- Guides a spring-loaded pull pin that carries one end of a hinged shoe on a food-cutting head.
- Datum: inner face of the carrying plate, which is 4.76 mm thick with a 14 mm hole. Distances run outward.
- Pin: 9.9 mm body ending in a shoulder 12 mm out, then a 6 mm stem.
- The pin must pull out 12 mm and stop there. A hand may pull with 100 N.
- A spring, 8.4 mm outside, sits round the stem. It needs 33 mm between the shoulder and its far seat, and pushes with 19 N.
- The knob on the stem rests on the sleeve 51 mm out.
- A cover sheet stands 0.5 mm off the plate's outer face. The sleeve passes through its slot, which is 24 mm wide.
- Meat juice and wet cleaning.
- 150 a year.

Three jobs lie on one axis, so the sleeve is a turned part with three bores that step down from the same end.

The first bore, 10.1 mm, guides the 9.9 mm body. It ends 24 mm in, where a step to 9 mm catches the pin's shoulder after exactly 12 mm of pull. That ring is only 0.45 mm wide but has 13 mm² of area, so 100 N gives under 8 MPa. The 9 mm bore clears the spring and ends at 45 mm, which leaves the spring its 33 mm. The last bore, 6.2 mm, guides the stem through a 6 mm end wall, on which the knob rests.

Outside, a 13.9 mm spigot, as long as the plate is thick, centres the sleeve in its hole. The 20 mm body then forms a shoulder against the plate and gives the weld a corner. The cover's slot leaves only 2 mm round the body, so the weld is a fillet with 1.5 mm legs. 304 welds well and stands the washing. But the washing doesn't reach the spring's chamber: juice creeps in past the pin, and there is no drain. So pin and spring must come out at every cleaning. They come out toward the blade's bare edge, so switch the machine off and take the blade out first. Then, with the shoe off, hold the pin against its spring and unscrew the knob; both then slide out at the inner end.

CAD program (CadQuery, mm):

```python
"""Pin sleeve."""

import cadquery as cq

P5 = 4.76
PIN_PULL = 12

PIN_COLLAR, SLEEVE_FLOOR, SLEEVE_L = 12, 45, 51  # out from the plate's inner face: the pin's shoulder, the spring's far seat and the sleeve's end

# half section (r, z), with the broken corners drawn in
PIN_SLEEVE = [
    (5.05, 0.3),
    (5.35, 0),
    (6.65, 0),
    (6.95, 0.3),
    (6.95, P5),
    (10, P5),
    (10, SLEEVE_L - 1),
    (10 - 1, SLEEVE_L),
    (3.1, SLEEVE_L),
    (3.1, SLEEVE_FLOOR),
    (4.5, SLEEVE_FLOOR),
    (4.5, PIN_COLLAR + PIN_PULL),
    (5.05, PIN_COLLAR + PIN_PULL),
]

result = cq.Workplane("XZ").polyline(PIN_SLEEVE).close().revolve(360, (0, 0, 0), (0, 1, 0))
```
